The sliding tube of a drill press: it holds the spindle and pushes it 50 mm down with 700 N.

Datum is the lower bearing's outer face, with the tube up. Two 6201 bearings (32 x 10 mm) have their outer faces at 0 and 146 mm. The head guides the tube in a 40 H7 bore from 36 mm upward. A rubber ring, 39/46 x 4 mm, cushions the return against the head's underside. A pinion (module 1.5, 12 teeth, shifted 0.3) has its axis 28 mm behind the tube's and 66 mm up. A fixed screw with a 5.5 mm point, 54 mm up and 90 degrees round from the pinion (clockwise, seen from above), reaches to 17.6 mm from the axis; it must prevent turning and end the stroke.

A guard collar, 38 mm bore, sits from -2.5 to 13 mm; the depth stop pushes it up. 5,000 a year.

Running true in a 40 H7 bore and carrying rack teeth both point to C45, turned from tube and then ground: first the bearing seats, each from its own end, then the outside, between centres on plugs in both seats, so that it runs true with them. The outside gets 0.03 mm of play. With 109 mm in the bore when up, 59 mm remain at full stroke.

Fourteen rack gaps are cut straight into the rear, with the rack's reference line 18.5 mm from the axis; 2.6 mm of wall is left over the 28 mm bore. The guide groove is 5.6 mm wide and 2.5 mm deep, and its end meets the screw after 50 mm.

The rubber ring sits in a groove, and a 46.5 mm flange backs it over its full width. Below, a 38 mm step holds the guard collar between a shoulder and a circlip's groove, so the push of the depth stop goes into steel and doesn't rely on clamping.

The model, in OpenSCAD:

```openscad
// Quill. Its origin is the outer face of the lower bearing.

$fn = 96;
eps = 0.01;

PLAY = 0.05;  // half of the guide groove's play on the screw's point
TIGHT = 0.01;  // bearing seats
HEAD_Z = 377;
CLIP_GROOVE_W = 1.85;
GUIDE_Z = 395;
GUIDE_DEPTH = 2.5;
GUIDE_W = 5.6;
STROKE = 50;
QUILL_D = 40;
QUILL_Z = 341;
QUILL_LENGTH = 146;
QUILL_NOSE_D = 42;
QUILL_SEAM_H = 17;
BUFFER_RING = [39, 46];
BUFFER_T = 4;
QUILL_FLANGE_D = 46.5;  // backs the whole of the buffer, as the head's sole does from above
QUILL_FLANGE_T = 2;
QUILL_FLANGE_FILLET = 1;
QUILL_STEP_D = 38;  // holds the guard collar between a shoulder and a circlip, against the pull of the depth stop
QUILL_SKIRT = 7.5;
QUILL_GROOVE_D = 36;  // for DIN 471 38 x 1.75
QUILL_PLAY = 0.03;  // f6 in H7
QUILL_BORE = 28;
RACK_GAPS = [-2:11];  // the gaps count from the pinion
QUILL_BEARING = [12, 18.4, 32, 10];
MODULE = 1.5;
PRESSURE_ANGLE = 20;
PINION_Z = 407;
GUARD_COLLAR_H = 13;
COLLAR_HUB_DROP = 2.5;

QUILL_NOSE_H = HEAD_Z - BUFFER_T - QUILL_Z;
RACK_PITCH = PI * MODULE;
RACK_X = MODULE - QUILL_D / 2;
GUIDE_ENDS_H = [GUIDE_Z - QUILL_Z - 3, GUIDE_Z - QUILL_Z + STROKE - PLAY];


module ring(inside, outside, height) {
    difference() {
        cylinder(d = outside, h = height);
        translate([0, 0, -eps]) cylinder(d = inside, h = height + 2 * eps);
    }
}

// The ground outside, from the top down to the buffer's groove.
function quill_skin() =
    let (r = (QUILL_D - QUILL_PLAY) / 2)
    [[r - 0.6, QUILL_LENGTH], [r, QUILL_LENGTH - 1], [r, QUILL_NOSE_H + BUFFER_T]];

// The guard collar's seat, from the shoulder to the skirt's end.
function quill_step() =
    let (r = QUILL_STEP_D / 2)
    [[QUILL_NOSE_D / 2, GUARD_COLLAR_H], [r, GUARD_COLLAR_H], [r, 0.3 - QUILL_SKIRT], [r - 0.3, -QUILL_SKIRT]];

// From the rim of the flange under the buffer in to the nose.
function quill_flange() =
    let (nose = QUILL_NOSE_D / 2, rim = QUILL_FLANGE_D / 2, r = QUILL_FLANGE_FILLET,
         under = QUILL_NOSE_H - QUILL_FLANGE_T)
    [
        [rim, QUILL_NOSE_H],
        [rim, under],
        for (i = [0:24]) [nose + r + r * cos(90 + i * 90 / 24), under - r + r * sin(90 + i * 90 / 24)]
    ];

// The seat of a 6201 bearing, from the bearing's outer face inward.
function quill_seat(mouth, way) =
    let (seat = (QUILL_BEARING[2] - TIGHT) / 2, floor_h = mouth + way * QUILL_BEARING[3])
    [[seat + 0.4, mouth], [seat, mouth + way * 0.4], [seat, floor_h], [QUILL_BORE / 2, floor_h]];

module quill_body() {
    groove = BUFFER_RING[0] / 2;
    top_seat = quill_seat(QUILL_LENGTH, -1);
    rotate_extrude()
        polygon(concat(
            quill_skin(),
            [[groove, QUILL_NOSE_H + BUFFER_T], [groove, QUILL_NOSE_H]],
            quill_flange(),
            quill_step(),
            [[quill_seat(0, 1)[0][0], -QUILL_SKIRT]],
            quill_seat(0, 1),
            [for (i = [3:-1:0]) top_seat[i]]
        ));
}

module rack_gap() {
    flank = tan(PRESSURE_ANGLE);
    outer = -2 * MODULE;
    root = 1.25 * MODULE;
    outer_h = RACK_PITCH / 4 - outer * flank;
    root_h = RACK_PITCH / 4 - root * flank;
    rotate([90, 0, 0])
        linear_extrude(QUILL_NOSE_D, center = true)
            polygon([
                [RACK_X + outer, -outer_h],
                [RACK_X + root, -root_h],
                [RACK_X + root, root_h],
                [RACK_X + outer, outer_h]
            ]);
}

module guide_groove() {
    translate([0, QUILL_D / 2, 0])
        rotate([90, 0, 0])
            linear_extrude(GUIDE_DEPTH)
                hull()
                    for (h = GUIDE_ENDS_H)
                        translate([0, h]) circle(d = GUIDE_W);
}

module quill() {
    difference() {
        quill_body();
        translate([0, 0, -COLLAR_HUB_DROP - CLIP_GROOVE_W])
            ring(QUILL_GROOVE_D, QUILL_NOSE_D, CLIP_GROOVE_W);
        // A ring groove sets the nose off from the collar's shoulder.
        translate([0, 0, QUILL_SEAM_H])
            ring(QUILL_D, QUILL_FLANGE_D, CLIP_GROOVE_W);
        // Rack on the rear, and the groove whose end limits the stroke
        for (k = RACK_GAPS)
            translate([0, 0, PINION_Z - QUILL_Z + (k + 0.5) * RACK_PITCH])
                rack_gap();
        guide_groove();
    }
}

quill();
```
